We need the swinging arm that holds one wheel's gearmotor under a delivery robot, 240 a year, usable on left and right. Datum: the wheel axis at the gearhead's mounting face.

- Gearhead: 60 mm across, pilot 40 x 3 mm, four M5 threads on a 52 mm circle at 45 degrees. It enters from the inside.
- Pivot: 110 mm ahead at axle height, a bronze bush 16 mm outside with a 20.8 mm shank.
- Spring: 18 mm outside, pressing with 180 N, standing 55 mm ahead and 10 mm outward with its foot 12 mm above the axis. A fixed upright 10 mm pin runs through it and through the arm.
- Rubber buffer: straight above the axle, 10 mm outward, its face 34 mm up. The arm should meet it after rising 1 mm.
- Wheel: its inner face is 22 mm outward and the middle of its tyre 39 mm. It is hollow on that side, 78 mm across, with a 44 mm flange inside that begins 26 mm outward.

The arm swings 6.9 degrees down and 2 up. The tyre carries 113 N on the level and up to 290 N on a ramp's crest. Floors are wet at times.

The gearhead's pilot and the pivot bush must be parallel and well placed, so I mill the part from 6061-T6 plate and bore both seats, 40 and 16 mm H7, in one set-up. Each has a 0.5 mm lead-in on the side where its mate enters.

A 66 mm square plate surrounds the gearhead. Its top edge lies 33 mm above the axis, 1 mm under the buffer, so a heavy wheel load goes straight up and doesn't bend the arm. At 20 mm thick it leaves 2 mm to the wheel and gives the bush a long seat against the twist of the outboard tyre. The heads of the gearhead's M5 screws, 5 mm high, stand in the wheel's hollow, 1 mm short of its flange.

The arm is 24 mm high, which puts the spring's foot at 12. The pin passes through a slot 11 mm wide and 15 long; at full droop it needs 10 + 24 x tan 6.9° = 12.9 mm, and about 0.9 more for the arm's arc. Two 4.5 mm webs remain there. On the level half the spring's 180 N goes into the pivot, so they see 90 x 55 / 864 = 6 MPa in bending. The twist loads them more: on a crest up to 290 x (39 - 10) = 8400 N mm from the tyre, and some 1300 from the gearmotor's overhang. Even if each web takes half of these 9700 as plain torsion, it sees 4850 / (0.29 x 24 x 4.5²) = 34 MPa in shear, a quarter of the 140 or so at which 6061-T6 yields.

The shape is symmetrical about the arm's line, so turned over it fits the other side.

The part in build123d (millimetres):

```python
"""Motor carrier. A trailing arm with the gearhead's seat at the origin. Turned over, it serves the other side.

It is drawn lying down: x points aft, y up and z outward to the wheel, so the directions named below aren't the robot's.
"""

import math
from build123d import *

UP = (0, 0, 1)
DOWN = (0, 0, -1)
LEFT = (1, 0, 0)
AFT = (0, 1, 0)
CLEAR = {3: 3.4, 4: 4.5, 5: 5.5, 6: 6.6}  # ISO 273 clearance holes


def polar(radius, angle):
    return radius * math.cos(math.radians(angle)), radius * math.sin(math.radians(angle))


def circle_of(radius, count, first=45):
    return [polar(radius, first + 360 * k / count) for k in range(count)]


PILOT_D = 40
GEAR_HOLES = circle_of(26, 4)
CARRIER_W, CARRIER_T, CARRIER_R, SWING_H, SWING_L, GUIDE_SLOT = 66, 20, 10, 24, 110, (15, 11)
BUSH_D = 16


def facing(origin, way, x_dir=None):
    """A plane at origin whose z points along way."""
    return Plane(origin, x_dir or (AFT if abs(Vector(way).X) > 0.99 else Vector(LEFT) - Vector(way) * Vector(way).X), way)


def place(origin, way=UP, x_dir=None):
    return Location(facing(origin, way, x_dir))


with BuildPart() as part:
    with BuildSketch() as outline:
        RectangleRounded(CARRIER_W, CARRIER_W, CARRIER_R)
        with Locations((-SWING_L / 2, 0)):
            SlotCenterToCenter(SWING_L, SWING_H)
        fillet([v for v in outline.vertices() if abs(v.X + CARRIER_W / 2) + abs(abs(v.Y) - SWING_H / 2) < 0.01], CARRIER_R)
        with Locations(GEAR_HOLES):
            Circle(CLEAR[5] / 2, mode=Mode.SUBTRACT)
    extrude(amount=CARRIER_T)
    for x, d in ((0, PILOT_D), (-SWING_L, BUSH_D)):  # both H7
        with Locations(place((x, 0, 0), DOWN)):
            CounterSinkHole(d / 2, d / 2 + 0.5, counter_sink_angle=90)
    with BuildSketch(Plane.XZ):
        with Locations((-SWING_L / 2, CARRIER_T / 2)):
            SlotOverall(*GUIDE_SLOT)
    extrude(amount=SWING_H, both=True, mode=Mode.SUBTRACT)

result = part.part
```
